A piston in the thumb of a prosthetic hand pushes and pulls a crank pin through this connecting piece.

- Pins: 2 mm in the piston, 3 mm at the crank, both hardened steel, 13.5 mm apart and parallel.
- The piston's slot is 1.6 mm wide, and its floor lies 2.3 mm below the 2 mm pin. When the thumb is pressed fully open, the tip of the drive screw comes through the floor, to 2.07 mm below the pin's axis.
- Around the 3 mm pin there is 2.4 mm of room, measured from the pin's axis with the thumb pressed fully open.
- Load: 137 N either way, while the piece rocks a few degrees on the piston's pin and about 60 degrees on the crank's. It must not bend sideways in the slot.
- Greased, but sweat may reach it.
- The pins are pushed in from one side.

We need 250 a year.

All the load lies in one plane, so a flat plate is enough. At 1.5 mm thick it fills the 1.6 mm slot with 0.1 mm to spare and cannot bend sideways far.

The eyes are as large as the room allows with some clearance: 1.9 mm radius at the piston, 2.2 mm at the crank. The crank's eye is the weakest place. Beside its hole of 3.03 mm there is 0.68 mm of metal on each side, about 2 mm² in all, and a pull of 137 N stresses it with under 70 MPa. The waist is 2.4 mm wide and runs into the eyes with 3 mm radii.

Stress would allow a softer metal, but the narrow eyes rock on hardened pins and must not wear oval. Hard 301 spring strip also resists sweat. The outline is laser cut, which needs no tool at 250 a year, and the eyes are reamed to a running fit. A small chamfer on one side leads the pins in.

CAD program (CadQuery, mm):

```python
"""Thumb link."""

import math
import cadquery as cq

RUN_FIT = 0.03
EYE_LEAD_IN = 0.2
PIVOT_D = 3
PIN_D = 2
EYE_R = 1.9
EYE_BLEND = 3
DRAG_W = 2.4
DRAG_T = 1.5
CRANK_EYE_R = 2.2
THUMB_DRAG_L = 13.5


def polar(r, angle):
    return r * math.cos(math.radians(angle)), r * math.sin(math.radians(angle))


def heading(a, b):
    return math.degrees(math.atan2(b[1] - a[1], b[0] - a[0]))


def belt(*circles):
    """The outline of a band drawn anticlockwise round circles (x, y, r); a negative r is a hollow."""
    lines = []
    for (x0, y0, r0), (x1, y1, r1) in zip(circles, circles[1:] + circles[:1]):
        nx, ny = polar(1, heading((x0, y0), (x1, y1)) - math.degrees(math.acos((r0 - r1) / math.dist((x0, y0), (x1, y1)))))
        lines.append(((x0 + r0 * nx, y0 + r0 * ny), (x1 + r1 * nx, y1 + r1 * ny)))
    outline = cq.Workplane("XY").moveTo(*lines[0][0])
    for (_, b), (c, _) in zip(lines, lines[1:] + lines[:1]):
        outline = outline.lineTo(*b).tangentArcPoint(c, relative=False)
    return outline.close()


def link_outline(span, width, far_r):
    """A straight link along x, with an eye at each end."""
    side, near, far = width / 2 + EYE_BLEND, 2 * EYE_R, span - 2 * far_r
    return belt((0, 0, EYE_R), (near, -side, -EYE_BLEND), (far, -side, -EYE_BLEND), (span, 0, far_r), (far, side, -EYE_BLEND), (near, side, -EYE_BLEND))


length = THUMB_DRAG_L

link = link_outline(length, DRAG_W, CRANK_EYE_R).extrude(DRAG_T)
for x, d in ((0, PIN_D), (length, PIVOT_D)):
    bore = d + RUN_FIT
    link = (
        link.faces(">Z")
        .workplane(origin=(x, 0, DRAG_T))
        .cskHole(bore, bore + 2 * EYE_LEAD_IN, 90)
    )

result = link
```
